- Covers the fan at the rear of a router spindle, lets its air in and turns it into the cooling ducts.
- Datum: the housing's rear face, 98 × 88 mm, and the spindle axis; y runs along the 98.
- Fan: 68 mm across, blades to 24 mm behind the datum; it draws air in round the axis and throws it outward. Its screw head ends at 26.7 mm.
- Duct mouths: in the four corners, out to a 94 × 84 mm outline, 734 mm² in all.
- M4 threads at y ±35, z ±30.
- Rear shield, flat on the datum face: 4 mm thick, a 79 mm disc and an 89.6 × 46.6 mm plate in one piece. Its fixed screw heads, 7 mm across, end at 8 mm, at y ±40.5, z ±19.
- No finger may reach the fan.
- Keep within the housing's outline and 35 mm of length.
- Knocks, dust, warm air; 3,000 a year.

A thin shell with a grille, screw wells and an air guide is a moulding, and 3,000 a year carries the tool. PA6-GF30 stands warmth and knocks.

The shell is 96 × 86 mm at the rim, 31 mm high and mostly 2 mm thick. Its sides lean 6.5° and the posts 1°, so it leaves the tool without slides. Inside the rim the wall flares out to 94 × 84 mm, which leads the air into the duct mouths without a step.

The grille has eight rows of 4 mm slots in a 54 mm circle. No finger passes, yet they open about 1,200 mm², well over the ducts' 734. A central spine stiffens the bars.

A ring of 55 mm bore hangs from the roof to 1 mm above the blades. Without it, air from the rim could run back into the inlet.

The screws sit in 8.6 mm wells on 2.5 mm floors.

CAD program (FreeCAD, mm):

```python
"""Cowl.

x and y here are the brief's y and z; z runs rearward from the housing's rear face.
FAN_X is measured from the housing's front face, BODY_L ahead of the rear one.
"""

import math
import FreeCAD as App
import Part
from FreeCAD import Vector

DRAFT = 1
ROOT_R = 0.6
BODY_W = 98
BODY_H = 88
BODY_L = 192
DUCT_WALL = 2
M4_CLEAR = 4.5
FAN_X = 200
FAN_T = 2.5
BLADE_H = 13.5
FAN_H = FAN_T + BLADE_H
COWL_W, COWL_H, COWL_L, COWL_TAPER, COWL_CROWN_R, COWL_R, COWL_EDGE_R = 96, 86, 31, 6.5, 180, 3, 2.5
COWL_WALL, COWL_SCREWS, WELL_D, WELL_WALL, WELL_FLOOR, COWL_FLARE = 2, (70, 60), 8.6, 1.5, 2.5, 24
GRILLE_D, GRILLE_SLOT, GRILLE_PITCH, GRILLE_SLOTS, GRILLE_SPINE = 54, 4, 6.5, 8, 6
INLET_D, INLET_T, INLET_GAP = 55, 1.2, 1  # a ring over the blades keeps the air from circling back


def on_corners(width, height):
    return [(i * width / 2, j * height / 2) for i, j in ((1, 1), (-1, 1), (-1, -1), (1, -1))]


def rounded_rectangle(width, height, r, z):
    arcs = [
        Part.makeCircle(r, Vector(x, y, z), Vector(0, 0, 1), 90 * i, 90 * i + 90)
        for i, (x, y) in enumerate(on_corners(width - 2 * r, height - 2 * r))
    ]
    edges = []
    for arc, following in zip(arcs, arcs[1:] + arcs[:1]):
        edges += [arc, Part.makeLine(arc.Vertexes[-1].Point, following.Vertexes[0].Point)]
    return Part.Wire(edges)


def top_face(shape):
    return max(shape.Faces, key=lambda face: face.CenterOfMass.z)


def root_edges(face):
    """Where ribs and posts stand on a face."""
    return [edge for wire in face.Wires if not wire.isSame(face.OuterWire) for edge in wire.Edges]


def cowl_form(inset=0):
    """The tapered, arched body of the cowl, or with an inset the room inside it."""
    sections = []
    for z in (0, COWL_L + 1):
        less = 2 * (inset + z * math.tan(math.radians(COWL_TAPER)))
        corners = on_corners(COWL_W - less, COWL_H - less)
        sections.append(Part.makePolygon([Vector(x, y, z) for x, y in corners + corners[:1]]))
    form = Part.makeLoft(sections, True, True)
    form = form.makeFillet(COWL_R - inset, [e for e in form.Edges if e.BoundBox.ZLength > COWL_L])
    crown = Part.makeCylinder(COWL_CROWN_R - inset, BODY_W, Vector(0, 0, -BODY_W / 2))
    crown.Placement = App.Placement(Vector(0, 0, COWL_L - COWL_CROWN_R), App.Rotation(Vector(0, 1, 0), 90))
    form = form.common(crown).removeSplitter()
    return form.makeFillet(COWL_EDGE_R - inset, top_face(form).Edges)


def cowl_posts(d, start):
    spread = COWL_L * math.tan(math.radians(DRAFT))
    return Part.makeCompound([
        Part.makeCone(d / 2, d / 2 + spread, COWL_L, Vector(x, y, start))
        for x, y in on_corners(*COWL_SCREWS)
    ])


def cowl_room():
    # the rim opens out to the ducts
    width, height = BODY_W - 2 * DUCT_WALL, BODY_H - 2 * DUCT_WALL
    flare = 2 * COWL_WALL * math.tan(math.radians(COWL_FLARE))
    rim = Part.makeLoft([
        rounded_rectangle(width, height, COWL_WALL, 0),
        rounded_rectangle(width - 2 * flare, height - 2 * flare, COWL_WALL - flare, 2 * COWL_WALL),
    ], True, True)
    room = cowl_form(COWL_WALL).fuse(rim).removeSplitter()
    room = room.cut(cowl_posts(WELL_D + 2 * WELL_WALL, 0)).removeSplitter()
    room = room.makeFillet(ROOT_R, root_edges(top_face(room)))

    base = Vector(0, 0, FAN_X + FAN_H + INLET_GAP - BODY_L)
    inlet_h = COWL_L / 4
    spread = inlet_h * math.tan(math.radians(DRAFT))
    outer_r, inner_r = INLET_D / 2 + INLET_T, INLET_D / 2
    inlet = Part.makeCone(outer_r, outer_r + spread, inlet_h, base)
    inlet = inlet.cut(Part.makeCone(inner_r, inner_r - spread, inlet_h, base))
    return room.cut(inlet)


def cowl_openings():
    """Screw wells and grille."""
    depth = COWL_L + WELL_FLOOR
    slots = Part.makeCompound([
        Part.makeBox(
            GRILLE_D, GRILLE_SLOT, depth,
            Vector(-GRILLE_D / 2, (i - (GRILLE_SLOTS - 1) / 2) * GRILLE_PITCH - GRILLE_SLOT / 2, 0),
        )
        for i in range(GRILLE_SLOTS)
    ])
    grille = slots.common(Part.makeCylinder(GRILLE_D / 2, depth))
    grille = grille.cut(Part.makeBox(GRILLE_SPINE, GRILLE_D, depth, Vector(-GRILLE_SPINE / 2, -GRILLE_D / 2, 0)))
    screws = [Part.makeCylinder(M4_CLEAR / 2, depth, Vector(x, y, 0)) for x, y in on_corners(*COWL_SCREWS)]
    return cowl_posts(WELL_D, WELL_FLOOR).multiFuse([grille] + screws).removeSplitter()


cowl = cowl_form()
cowl = cowl.cut(cowl_room())
cowl = cowl.cut(cowl_openings())

result = cowl.removeSplitter()
Part.show(result)
```
